Three of these gears share the load between an 18-tooth sun and a 54-tooth fixed ring, module 1 and 20°, on pins 18 mm from the sun's axis. Each runs at 2,250 rpm on its pin in a drawn needle cup 10 mm outside and 8 mm long, and carries 35 N at each mesh, 70 N in a jam, in both directions. The sun's teeth are 16 mm long, the gearbox is greased for life, and 3,000 gears are needed a year.

The centre distance fixes the tooth count: 2 × 18 / 1 − 18 = 18 teeth, 20 mm over the tips. The face is 12 mm, which holds the 8 mm needle cup with 2 mm to spare at each end. Root stress in a jam is 70 / (12 × 0.31) = 19 MPa, so wear decides the material, not breakage. The gear never gets fresh grease and every tooth is loaded on both flanks. I therefore hob it from 16MnCr5 and case-harden it.

The bore is ground to 9.98 mm after hardening, so the cup presses in true to the teeth. It leaves 2.8 mm of metal under the tooth roots. Teeth are 0.06 mm thinner than half a pitch for backlash, and both end faces have 0.3 mm chamfers. The gear is the same from either end, so it can't be fitted the wrong way round.

The part in CadQuery (millimetres):

```python
"""First planet."""

from math import acos, atan, cos, degrees, hypot, pi, radians, sin, tan
import cadquery as cq

EDGE = 0.3
N7 = 0.02
NEEDLE_BEARING_OD = 10  # HK0608: outside diameter, once pressed in
MODULE, PRESSURE_ANGLE, BACKLASH = 1, 20, 0.06
PLANET_TEETH = 18
FIRST_FACE = 12
PLANET_BORE = NEEDLE_BEARING_OD - N7


def polar(radius, angle):
    return radius * cos(radians(angle)), radius * sin(radians(angle))


PLANET_TIP_D = MODULE * (PLANET_TEETH + 2)


def flank(teeth, low, high, extra):
    """Radius and half angle along an involute tooth that is thicker than half a pitch by extra."""
    pitch_r, pressure = MODULE * teeth / 2, radians(PRESSURE_ANGLE)
    base_r = pitch_r * cos(pressure)
    at_base = (pi * MODULE / 2 + extra) / (2 * pitch_r) + tan(pressure) - pressure
    first, last = (tan(acos(base_r / max(r, base_r))) for r in (low, high))
    rolls = [first + (last - first) * share for share in (0, 0.3, 0.55, 0.8, 1)]
    return [(base_r * hypot(1, roll), degrees(at_base - roll + atan(roll))) for roll in rolls]


def toothed(teeth, root_r, tip_r, extra):
    """The outline of a spur gear with a tooth on +x."""
    side, step = flank(teeth, root_r, tip_r, extra), 360 / teeth
    root_half = side[0][1]
    outline = cq.Workplane("XY").moveTo(*polar(root_r, -root_half))
    for i in range(teeth):
        middle = step * i
        up = [polar(r, middle - half) for r, half in side]
        down = [polar(r, middle + half) for r, half in reversed(side)]
        outline = (
            outline.lineTo(*up[0])  # radial below the base circle
            .threePointArc(up[1], up[2])
            .threePointArc(up[3], up[4])
            .threePointArc(polar(tip_r, middle), down[0])
            .threePointArc(down[1], down[2])
            .threePointArc(down[3], down[4])
            .lineTo(*polar(root_r, middle + root_half))
            .threePointArc(polar(root_r, middle + step / 2), polar(root_r, middle + step - root_half))
        )
    return outline.close()


def pinion(teeth):
    return toothed(teeth, MODULE * (teeth / 2 - 1.25), MODULE * (teeth / 2 + 1) + 0.05, -BACKLASH)


face = FIRST_FACE

blank = (
    cq.Workplane("XY")
    .circle(PLANET_TIP_D / 2)
    .circle(PLANET_BORE / 2)
    .extrude(face)
    .faces("|Z")
    .edges()
    .chamfer(EDGE)
)

result = blank.intersect(pinion(PLANET_TEETH).extrude(face))
```
